Design the underside of a water jacket for an electroblotter, 300 a year. Coordinates run from the jacket's middle, y to the rear.

Above lies an 8 mm acrylic plate, 164 x 204 mm with R3.2 corners below a 2 mm rim of 170 x 210 mm, with an open channel 12 mm wide between 7 mm ribs. The cover closes it against 3 bar. Water enters and leaves through 8 mm passages at (±20, 78).

Below hang a port block, with a 60 x 32 mm spigot (corners R5) centred at (0, 84), and four 12 mm pillars at (±70, -64) and (±70, 76). These must be located to about 0.1 mm while their joints set. Pushing on a hose loads the block with 100 N, 25 mm below its joint.

A live 6 mm stud passes at (-60, 94) and must not touch water. The finished jacket is lowered through a window of 164.6 x 204.6 mm until the rim rests on its edge.

The cover is cemented to acrylic over a large area, so it is acrylic too: the joint bonds fully and both halves grow alike. It is milled from the same 8 mm sheet as the plate above and has the same 164 x 204 mm outline, which passes the window with 0.3 mm a side.

Pressure hardly bends it over a 12 mm channel. The ribs' cement matters more: 0.3 x 12 / 7 = 0.5 MPa of pull.

Seats 1 mm deep, with 0.1 mm of play all round, locate the port block's spigot and the four pillars, and leave 7 mm of material above. The hose push gives 100 x 25 / (60 x 32² / 6) = 0.24 MPa at the edge of the block's joint.

Both 8 mm water holes open inside the block's seat. The stud has its own 6.5 mm hole, outside the channel.

The model, in FreeCAD:

```python
"""Channel cover. Cemented to the channel plate's border and to every rib."""

import FreeCAD as App
import Part
from FreeCAD import Vector

SHELL_Y = 6
BODY_W = 164
BODY_L = 204
BODY_R = 3.2
LANE_END = 78
COVER_T, SEAT_H, SEAT_PLAY = 8, 1, 0.1  # seats in the channel's cover locate port block and pillars
PORT_X = 20
RISER_D = 8
RISERS = [(-PORT_X, LANE_END), (PORT_X, LANE_END)]
PILLAR_D = 12
PILLARS = [(x, SHELL_Y + y) for y in (-70, 70) for x in (-70, 70)]
BLOCK_W = 64
BLOCK_L = 36
BLOCK_Y = BODY_L / 2
SPIGOT_W = BLOCK_W - 4
SPIGOT_L = BLOCK_L - 4
SPIGOT_R = 5
STUD_AT = (-60, 94)
STUD_HOLE_D = 6.5


def rounded_box(width, length, height, radius, y=0):
    """Box on z = 0, centred on (0, y), with rounded upright edges."""
    box = Part.makeBox(width, length, height, Vector(-width / 2, y - length / 2, 0))
    upright = [e for e in box.Edges if e.BoundBox.ZLength > height / 2]
    return box.makeFillet(radius, upright)


def cover_seats():
    seats = [
        rounded_box(
            SPIGOT_W + 2 * SEAT_PLAY,
            SPIGOT_L + 2 * SEAT_PLAY,
            SEAT_H,
            SPIGOT_R,
            BLOCK_Y - BLOCK_L / 2,
        )
    ]
    for x, y in PILLARS:
        seats.append(Part.makeCylinder(PILLAR_D / 2 + SEAT_PLAY, SEAT_H, Vector(x, y, 0)))
    return seats


def hole(diameter, x, y):
    return Part.makeCylinder(diameter / 2, COVER_T + 2, Vector(x, y, -1))


cover = rounded_box(BODY_W, BODY_L, COVER_T, BODY_R)
cover = cover.cut(cover_seats())
cover = cover.cut([hole(RISER_D, x, y) for x, y in RISERS])
cover = cover.cut(hole(STUD_HOLE_D, *STUD_AT))

result = cover.removeSplitter()
Part.show(result)
```
